The socket joins a landing leg to the flat underside of a drone's body. Datum: the point where the leg's axis meets that underside.

- Leg: an aluminium tube, 20 mm outside and 18.4 inside. It leans outward 22.65 degrees from upright and must stop 6 mm short of the datum along its axis.
- An M3 screw crosses the leg 19.5 mm from the datum, level and square to the lean.
- Body plate: 2 mm thick, with four 3.2 mm holes at ±8 mm along the direction of lean and ±18.5 mm across it. An 18 mm window, centred on the datum, lets the leg vent.
- One design serves all four corners.
- Load: a hard landing pushes up with 118 N, 131 mm outside the datum, so 15.5 N m tips the socket outward.
- Wet grass, sun and knocks. 1,200 a year.

At 1,200 a year a mould should pay, and milling a tilted flange and bore from solid would not. Glass-filled nylon takes knocks without rusting.

The mould opens along the leg, so the bore needs no slide, and it parts on the tilted flange face. The sleeve widens 0.8 degrees towards the flange, as draft, and that also puts more wall where the 15.5 N m is greatest. The wall is about 2.4 mm.

A moulded bore has draft and would let the leg rock. So it is cored undersize and drilled to 20.1 mm, 22 mm deep. Above it a 17.4 mm opening leaves a ledge that stops the tube's end. The flange is 4 mm thick and about 29 x 46 mm, and spreads the load over four M3 holes. A 1.5 mm radius fills the corner where the sleeve meets the flange's underside. In a hard landing each of the two inner screws holds about 320 N, 8 mm from the sleeve, which bends a 16 mm width of flange to about 60 MPa. A sharp corner can double that, to about what damp glass-filled nylon bears. With the radius the corner adds only about 30%, which makes 78 MPa. The flange's edge cuts the radius short at the sleeve's inmost and outmost points, where the flange stands out only 0.7 mm and bends little. All holes are drilled in a jig. The part is symmetrical about the plane of lean, so one moulding fits every corner.

CAD program (CadQuery, mm):

```python
"""Leg socket. The origin is the datum; z runs up the leg's axis, so the body plate lies tilted, and the leg leans towards x."""

import math
import cadquery as cq

M3_CLEAR = 3.2
DRAFT = 1
LEG_D = 20
LEG_WALL = 0.8
LEG_LEAN = 13.3
LEG_SPREAD = 18.5
LEG_BORE, LEG_RING_D, LEG_END, LEG_MOUTH, LEG_BOLT = 20.1, 25, -6, -28, -19.5  # two diameters, then three places along the leg from the datum
FLANGE_T, FLANGE_SIZE, FLANGE_HOLES = 4, (26.5, 46), [(x, y) for x in (-8, 8) for y in (-18.5, 18.5)]
FLANGE_FILLET = 1.5  # where the sleeve meets the flange's underside


def sin(angle):
    return math.sin(math.radians(angle))


def cos(angle):
    return math.cos(math.radians(angle))


def tan(angle):
    return math.tan(math.radians(angle))


def spun(profile):
    """A solid of revolution about z through corners (radius, z)."""
    return cq.Workplane("XZ").polyline(profile).close().revolve(360, (0, 0, 0), (0, 1, 0))


def drilled_seat(d, mouth, end):
    """A tube's seat from mouth up to end: a lead-in, the drilled bore and the drill's cone."""
    return spun([(0, mouth), (d / 2 + 0.4, mouth), (d / 2, mouth + 0.4), (d / 2, end), (0, end + d / 2 * tan(31))])


LEG_TILT = math.degrees(math.acos(cos(LEG_LEAN) * cos(LEG_SPREAD)))
# the body plate's underside, seen from the leg socket
FLANGE = cq.Plane(origin=(0, 0, 0), xDir=(cos(LEG_TILT), 0, -sin(LEG_TILT)), normal=(sin(LEG_TILT), 0, cos(LEG_TILT)))


def leg_socket_vent():
    stop = LEG_D / 2 - LEG_WALL - 0.5
    return spun([(0, LEG_END), (stop, LEG_END), (stop + 0.4, 10), (0, 10)])


def leg_ring(z):
    """The leg socket's outer radius, which widens towards the flange."""
    return LEG_RING_D / 2 + (z - LEG_BOLT) * tan(0.8)


def flange_outline():
    """The flange's drafted outline, with room for the sleeve below it."""
    sketch = cq.Sketch().rect(*FLANGE_SIZE).vertices().fillet(5)
    below = cq.Workplane("XY", origin=(0, 0, -45)).rect(*FLANGE_SIZE).extrude(30)
    return cq.Workplane("XY", origin=(0, 0, -15)).placeSketch(sketch).extrude(30, taper=-DRAFT).union(below)


def leg_socket_body():
    sleeve = spun([(0, LEG_MOUTH), (leg_ring(LEG_MOUTH), LEG_MOUTH), (leg_ring(10), 10), (0, 10)])
    return (
        cq.Workplane(FLANGE)
        .workplane(offset=-FLANGE_T)
        .rect(80, 80)  # leaves room for the whole fillet; the flange's outline trims both
        .extrude(30)
        .union(sleeve)
        .edges("not %LINE")
        .edges(">Z")
        .fillet(FLANGE_FILLET)
        .intersect(flange_outline())  # the sleeve lies inside it
        .cut(cq.Workplane(FLANGE).rect(100, 100).extrude(40))
    )


flange_holes = cq.Workplane(FLANGE).pushPoints(FLANGE_HOLES).circle(M3_CLEAR / 2).extrude(-FLANGE_T)
bolt_hole = cq.Workplane("XZ", origin=(0, 0, LEG_BOLT)).circle(M3_CLEAR / 2).extrude(LEG_RING_D / 2 + 1, both=True)

result = (
    leg_socket_body()
    .cut(leg_socket_vent())
    .cut(drilled_seat(LEG_BORE, LEG_MOUTH, LEG_END))
    .cut(flange_holes)
    .cut(bolt_hole)
)
```
